This base of a home air-pump unit, 30,000 a year, carries the heavy parts inside, also in a fall, and lets the pump breathe. From the case's centre at table height (x right, y back, z up, mm) it meets the upper shell at z 28, 130 by 112 with R27 corners, and seats a 30 mm pump sleeve (x 0, z 21, y −11 to 37; its 24.4 mm motor runs on to y 50 with its terminals), two valves 13 wide (x ±32; coils y −21 to −1, underside z 20.5; heads y −29 to −21, down to z 18) and two stacked 18.6 mm cells 67 long (x 50.6, lower axis z 15). Tapping screws enter at (±20, 6 and 32, 19) and (32.5, 13 and 27, 15) for clamps, (−57.5, −17 and 30.5, 10) and (−28.5, 30.5, 10) for a board, and (±45, ±40.5) for the upper shell, above 12 mm feet; a USB-C socket faces left at (−62.4, −6, 13.2) and a 12 mm air socket crosses the front wall at (0, −56, 28), with a flange 22 wide and 15 high at y −53 to −51.

Many seats at fixed heights, 30,000 times a year, call for one ABS moulding. It parts at z 28, and only the USB recess needs a slide.

- **Shell:** 2.5 mm wall with 2° of draft. A lip 1.2 mm high centres the upper shell.
- **Seats:** 1.2 mm ribs cut to the round of sleeve and cells, so the floor stays thin and doesn't sink.
- **Falls:** end stops stand within 0.3 mm of the pump and the cells. Load along y goes into ribs, not into friction under the clamps. A fall of 0.75 m, stopped in some 3 mm, is 250 times gravity, so the 96 g battery pushes with 235 N and the 68 g pump with 167 N. At 45 MPa in the ABS a free-standing battery stop 5.75 mm long would bear only about 60 N, and a rear stop for the pump with nothing behind it about 100 N. So each battery stop runs on to the wall behind it, about 14 mm, and bears over 300 N. The pump's rear stop has two 1.2 mm ribs behind it at x ±12, 5 mm long and up to z 13, and bears over 200 N.
- **Air socket:** its hole is split at the seam, so the socket drops in from above. Ribs behind it take the push of the plug.
- **Case screws:** they sit in 6.2 mm wells from below, under shallow recesses for the feet that hide them.
- **Breathing:** five slots of 12 x 1.6 mm in the floor, which the feet hold off the table.

CAD program (CadQuery, mm):

```python
"""Lower shell."""

import math
import cadquery as cq

CASE_W = 130
CASE_D = 112
CASE_R = 27
WALL, SEAM_Z, BASE_Z = 2.5, 28, 2.5
FLOOR_Z = BASE_Z + WALL
LOWER_DRAFT = 2
RIB_DRAFT = 0.6
BOTTOM_EDGE = 6
LIP_T, LIP_H, RIB_T = 1.15, 1.2, 1.2
CASE_SCREWS = [(x, y) for x in (-45, 45) for y in (-40.5, 40.5)]
BOSS_D, PILOT_D, SMALL_BOSS_D, SMALL_PILOT_D = 6.2, 2.3, 4.8, 1.8  # for 2.9 and 2.2 tapping screws
FOOT_D, FOOT_H = 12, 3
VENTS = [(x, -32) for x in (-12, -6, 0, 6, 12)]  # the pump breathes through the floor
BOARD_T = 1.6
POWER_SCREWS = [(-57.5, -17), (-57.5, 30.5), (-28.5, 30.5)]
POWER_Z = 10
POWER_TOP = POWER_Z + BOARD_T
USB_AT = (-62.4, -6)
USB_H = 3.2
USB_Z = POWER_TOP + USB_H / 2
PUMP_Z = 21
PUMP_FACE_Y = -11
MOTOR_D = 24.4
SLEEVE_D = 30
SLEEVE_L = 48
PUMP_PLAY = 0.3
SOLENOID_X = 32
SOLENOID_W = 13
SOLENOID_H = 15
SADDLES_Y, CRADLES_Y = (-17, -5), (6, 32)
CLAMP_SCREWS = [(x, y) for x in (-20, 20) for y in CRADLES_Y]
CLAMP_FOOT_Z = 19
CELL_D, PACK_L, PACK_X, PACK_Z = 18.6, 67, 50.6, 15  # two 18650 cells in a sleeve, one above the other
STRAP_SCREWS = [(32.5, 13), (32.5, 27)]
STRAP_FOOT_Z = 15
PORT_D = 12
FLANGE_AT = 3
FLANGE_T = 2
FLANGE_H = 15
FLANGE_RIB_L = 4.5
PORT = (0, -CASE_D / 2, SEAM_Z)


def case_plan(inset, z):
    plan = cq.Sketch().rect(CASE_W - 2 * inset, CASE_D - 2 * inset).vertices().fillet(CASE_R - inset)
    return plan.moved(cq.Location(cq.Vector(0, 0, z)))


def case_body(inset, z):
    """The case's plan at the seam, drawn in by the draft down to z."""
    drawn_in = (SEAM_Z - z) * math.tan(math.radians(LOWER_DRAFT))
    return cq.Workplane().placeSketch(case_plan(inset + drawn_in, z), case_plan(inset, SEAM_Z)).loft(ruled=True)


def post(d, z0, z1, places, draft=RIB_DRAFT):
    """Round posts or holes that are d across at z1 and widen toward z0."""
    wide = d + 2 * abs(z1 - z0) * math.tan(math.radians(draft))
    cone = cq.Solid.makeCone(wide / 2, d / 2, abs(z1 - z0), cq.Vector(0, 0, 0), cq.Vector(0, 0, z1 - z0))
    return cq.Workplane(origin=(0, 0, z0)).pushPoints(places).eachpoint(cone)


def rib(x0, y0, x1, y1, z0, z1):
    """A rib of that plan at z1, which thickens toward its root at z0."""
    more = abs(z1 - z0) * math.tan(math.radians(RIB_DRAFT))
    return (
        cq.Workplane(origin=((x0 + x1) / 2, (y0 + y1) / 2, z0))
        .rect(abs(x1 - x0) + 2 * more, abs(y1 - y0) + 2 * more)
        .extrude(z1 - z0, taper=RIB_DRAFT)
    )


def usb_opening():
    """The way for a USB type C plug: 9.2 x 3.5 through the wall, in a recess that lets its moulding come up to the socket."""
    outside = (-CASE_W / 2 - 1, USB_AT[1], USB_Z)
    plug = cq.Workplane("YZ", origin=outside).slot2D(9.2, 3.5).extrude(WALL + 2)
    recess = (
        cq.Workplane("YZ", origin=outside)
        .rect(13, 7)
        .extrude(CASE_W / 2 + 1 + USB_AT[0] - 0.35)
        .edges("|X")
        .fillet(1)
    )
    return plug.union(recess)


def battery_stop(side):
    """An end stop that runs on into the wall behind it, trimmed so that it stays inside the case's rounded bottom edge."""
    x = PACK_X + 2
    stop = rib(x - RIB_T / 2, side * (PACK_L / 2 + 0.25), x + RIB_T / 2, side * CASE_D / 2, FLOOR_Z - 0.5, PACK_Z + 4)
    return stop.intersect(case_body(WALL - 0.5, BASE_Z))


half = RIB_T / 2
cradles = cq.Workplane()
for y in CRADLES_Y:
    cradles = cradles.union(rib(CLAMP_SCREWS[0][0], y - half, CLAMP_SCREWS[-1][0], y + half, FLOOR_Z, CLAMP_FOOT_Z - 3))
for y in (-26, 26):
    cradles = cradles.union(rib(PACK_X - CELL_D / 2, y - half, CASE_W / 2 - 2.4, y + half, FLOOR_Z, PACK_Z - 5))
cradles = cradles.cut(cq.Workplane("XZ", origin=(0, 0, PUMP_Z)).cylinder(CASE_D, SLEEVE_D / 2))
# the pump's end stops: one before its head, and one round the motor behind the sleeve
face, tail = PUMP_FACE_Y - PUMP_PLAY, PUMP_FACE_Y + SLEEVE_L + PUMP_PLAY
cradles = cradles.union(rib(-9, face - RIB_T, 9, face, FLOOR_Z, PUMP_Z - 7))
for x in (-5, 5):
    cradles = cradles.union(rib(x - half, face - 6, x + half, face - half, FLOOR_Z, PUMP_Z - 8))
cradles = cradles.union(rib(-SLEEVE_D / 2, tail, SLEEVE_D / 2, tail + RIB_T, FLOOR_Z, PUMP_Z - 7))
for x in (-12, 12):  # these back the rear stop in a fall
    cradles = cradles.union(rib(x - half, tail + half, x + half, tail + RIB_T + 5, FLOOR_Z, PUMP_Z - 8))
cradles = cradles.cut(cq.Workplane("XZ", origin=(0, tail, PUMP_Z)).cylinder(4 * RIB_T, MOTOR_D / 2 + 0.7))
cradles = cradles.cut(cq.Workplane("XZ", origin=(PACK_X, 0, PACK_Z)).cylinder(CASE_D, CELL_D / 2))
for side in (-1, 1):
    x, seat = side * SOLENOID_X, SEAM_Z - SOLENOID_H / 2
    for y in SADDLES_Y:
        cradles = cradles.union(
            rib(x - SOLENOID_W / 2 - 1.7, y - half, x + SOLENOID_W / 2 + 1.7, y + half, FLOOR_Z, seat + 3)
        )
    cradles = cradles.cut(cq.Workplane(origin=(x, 0, seat + 5)).box(SOLENOID_W + 0.2, CASE_D, 10))
    behind_flange = -CASE_D / 2 + FLANGE_AT + FLANGE_T + 0.15
    near, far = side * (PORT_D / 2 + 0.8), side * (PORT_D / 2 + 2.3)  # the port's flange bears on these, and can't turn
    cradles = cradles.union(rib(near, behind_flange, far, behind_flange + FLANGE_RIB_L, FLOOR_Z, SEAM_Z))
    cradles = cradles.union(
        rib(near + side * 0.05, 2.3 - CASE_D / 2, far - side * 0.05, behind_flange + 1, FLOOR_Z, SEAM_Z - FLANGE_H / 2 - 0.2)
    )
# backs the socket's recess
cradles = cradles.union(rib(USB_AT[0] + 0.1, USB_AT[1] - 8, USB_AT[0] + 0.8, USB_AT[1] + 8, FLOOR_Z, USB_Z + 5))

cavity = case_body(WALL, FLOOR_Z).faces("<Z").edges().fillet(BOTTOM_EDGE - WALL)
part = (
    case_body(0, BASE_Z)
    .faces("<Z")
    .edges()
    .fillet(BOTTOM_EDGE)
    .union(cq.Workplane().placeSketch(case_plan(WALL - LIP_T, SEAM_Z)).extrude(LIP_H))
    .cut(cq.Workplane().placeSketch(case_plan(WALL, SEAM_Z)).extrude(LIP_H))
    .cut(cavity)
    .union(cradles)
)
for side in (-1, 1):  # the battery's end stops
    part = part.union(battery_stop(side))
# screw wells under the feet, and bosses for clamps and board
part = part.union(post(9.2, FLOOR_Z, SEAM_Z, CASE_SCREWS))
part = part.cut(post(6.2, BASE_Z, SEAM_Z - WALL, CASE_SCREWS))
for places, top, boss, pilot in (
    (CLAMP_SCREWS, CLAMP_FOOT_Z, BOSS_D, PILOT_D),
    (STRAP_SCREWS, STRAP_FOOT_Z, BOSS_D, PILOT_D),
    (POWER_SCREWS, POWER_Z, SMALL_BOSS_D, SMALL_PILOT_D),
):
    part = part.union(post(boss, FLOOR_Z - 0.5, top, places))
    part = part.cut(post(pilot - 0.15, top, FLOOR_Z - 0.5, places))
part = (
    part.cut(cq.Workplane(origin=(0, 0, SEAM_Z)).pushPoints(CASE_SCREWS).cylinder(2 * WALL, 1.6))
    .cut(cq.Workplane(origin=(0, 0, BASE_Z)).pushPoints(CASE_SCREWS).cylinder(2 * (FOOT_H - BASE_Z), FOOT_D / 2 + 0.15))
    .cut(cq.Workplane(origin=(0, 0, BASE_Z)).pushPoints(VENTS).slot2D(12, 1.6, 90).extrude(WALL))
    .cut(cq.Workplane("XZ", origin=PORT).cylinder(2 * WALL + 1, PORT_D / 2 + 0.1))
    .cut(cq.Workplane(origin=PORT).box(PORT_D + 0.2, 2 * WALL + 1, 2 * LIP_H, centered=(True, True, False)))
    .cut(usb_opening())
)

result = part
```
